This small lever passes a servo's motion to a push rod that tilts a drone's camera. Datum: the servo's output axis, with zero at the end of its shaft and plus pointing outward.

- Shaft: 3 mm across with two flats 2.2 mm apart, which run from 0 to -1.9 mm. The servo's case begins at -2.25 mm.
- Push rod: acetal, loaded with about 0.7 N in normal tilting by a spring on the camera. Its eye has a 1.66 mm bore and lies between +0.1 and +1.15 mm, centred 4.0 mm from the axis. The eye clips on from the side and must turn freely.
- A housing wall stands at +1.35 mm.
- Travel 90°, 45° each side of square to the rod.
- Servo stall 30 N mm. At the ends of travel this puts 10.6 N on the rod.
- No play on the shaft; no lubricant.
- Dry, 0 to 40 °C; 30,000 a year.

With only 1.35 mm between shaft end and wall, there is no room for a screw. The horn is therefore pressed on: its bore is 0.04 mm tighter than the shaft, both round and across the flats, and the flats carry the torque. The wall then stops it from walking off.

Injection moulding in acetal forms lever and pin as one piece. The rod's eye is acetal too, a pair that wears faster when dry than acetal on another material, and can squeak. Here it turns slowly and now and then, at 0.7 N / (1.6 mm × 1.05 mm) = 0.4 MPa, which it bears without lubricant. If it squeaks in use, a PTFE-filled acetal for the horn is the remedy. The body is 1.9 mm thick, the full length of the flats. The hub is 5.1 mm across, which leaves 1.07 mm round the bore, and the arm is 2.9 mm wide.

The pin is 1.6 mm across for free turning in the 1.66 mm eye, and 1.25 mm long, so it passes through the rod and still clears the wall. At 10.6 N acting 0.63 mm from its root it sees 6.6 N mm / 0.40 mm³ = 17 MPa, well within acetal.

The part in build123d (millimetres):

```python
"""Servo horn. z = 0 is the end of the servo's shaft, but plus z points toward the servo, opposite to the brief's plus."""

from build123d import *

CRANK = 4
CRANK_PIN = (1.6, 1.25)
SPLINE_D = 3
SPLINE_FLATS = 2.2
HORN_THICK = 1.9


def rod(d, low, high, at=(0, 0)):
    return Solid.make_cylinder(d / 2, high - low, Plane((*at, low)))


with BuildPart() as horn:
    with BuildSketch():
        Circle(2.55)
        with Locations((CRANK / 2, 0)):
            SlotCenterToCenter(CRANK, 2.9)
        with BuildSketch(mode=Mode.SUBTRACT):
            Circle(SPLINE_D / 2 - 0.02)
            Rectangle(SPLINE_FLATS - 0.04, 5, mode=Mode.INTERSECT)
    extrude(amount=HORN_THICK)
    add(rod(CRANK_PIN[0], -CRANK_PIN[1], 0, (CRANK, 0)))

result = horn.part
```
